- The only control on a small robot vacuum: a thumb presses it to work a latching switch.
- Heights are from the top of the switch's plunger at rest, on its centreline.
- The plunger is 4 mm across, travels 2 down, and stands 4.5 above the switch body.
- A fixed surround guides the button: an opening of 21.5 x 20.2 from z = 4.1 to 7.3. Below 4.1 the room widens to 24.4 x 23.4.
- The button must not stand above the surround.
- It must stay in place when the robot is turned over.
- Worst load: 50 N from a thumb.
- Indoor use; 200,000 a year.

The button is moulded in ABS with a 1.2 mm top.

Its face is about 20.5 x 19.2 mm, which leaves roughly 0.5 mm all round in the opening. It ends 0.6 mm below the surround's top, so a flat object laid across does not press it. A flange at the foot is 0.9 mm wider than the opening on each side and keeps the button in.

A central pin pushes the plunger. At its tip it is 1.8 mm across, so 50 N gives 50 / 2.5 = 20 MPa, about half of what ABS bears.

Four jaws round the pin grip the plunger with 0.1 mm of interference on each side, so the button is simply pushed on. They reach 2 mm below the plunger's top. With the plunger pressed, 2.5 mm of it still stands out, and the jaws clear the switch by 0.5 mm.

The model, in CadQuery:

```python
"""Button. Heights here are from the floor under the robot; the top of the switch's plunger, the brief's zero, is at z = 46.1."""

import cadquery as cq

DRAFT = 1
CORE_DRAFT = 0.6
THIN = 1.2
BUTTON = (20.5, 19.2)
BUTTON_TOP = 52.8
BUTTON_FLANGE_Z, BUTTON_GRIP = 48.4, 0.2
BOARD_Z = 33
BOARD_T = 1.6
BOARD_TOP = BOARD_Z + BOARD_T
SWITCH, PLUNGER_D, PLUNGER_L = (12, 12, 7), 4, 4.5

PLUNGER_TOP = BOARD_TOP + SWITCH[2] + PLUNGER_L


def rounded(size, radius, grow=0):
    return cq.Sketch().rect(size[0] + 2 * grow, size[1] + 2 * grow).vertices().fillet(radius + grow)


def make_button():
    flange_z, mouth_z, under = BUTTON_FLANGE_Z, PLUNGER_TOP - 2, BUTTON_TOP - THIN
    base = cq.Workplane("XY", origin=(0, 0, flange_z))
    ceiling = cq.Workplane(cq.Plane((0, 0, under), (1, 0, 0), (0, 0, -1)))

    button = base.placeSketch(rounded(BUTTON, 1, grow=0.05)).extrude(BUTTON_TOP - flange_z, taper=DRAFT)
    button = button.faces(">Z").edges().fillet(0.4)

    # a flange that keeps it in the surround, a pin that pushes the switch's plunger, and four jaws that grip it
    flange = base.placeSketch(rounded(BUTTON, 1, grow=1.4)).extrude(THIN)
    cavity = base.placeSketch(rounded((BUTTON[0] - 2 * THIN, BUTTON[1] - 2 * THIN), 0.6)).extrude(
        under - flange_z, taper=DRAFT
    )
    pin = ceiling.circle(1.9 / 2).extrude(under - PLUNGER_TOP, taper=CORE_DRAFT)
    button = button.union(flange).cut(cavity).union(pin)

    r = (PLUNGER_D - BUTTON_GRIP) / 2
    side = [(r - 0.05, under), (r, mouth_z + 0.6), (r + 0.2, mouth_z), (r + 1.12, mouth_z), (r + 1.2, under)]
    jaw = (
        cq.Workplane("XZ")
        .polyline(side)
        .close()
        .extrude(2, both=True)
        .intersect(ceiling.rect(12, 2.4).extrude(under - mouth_z, taper=CORE_DRAFT))
    )
    for angle in (0, 90, 180, 270):
        button = button.union(jaw.rotate((0, 0, 0), (0, 0, 1), angle))
    return button


result = make_button()
```
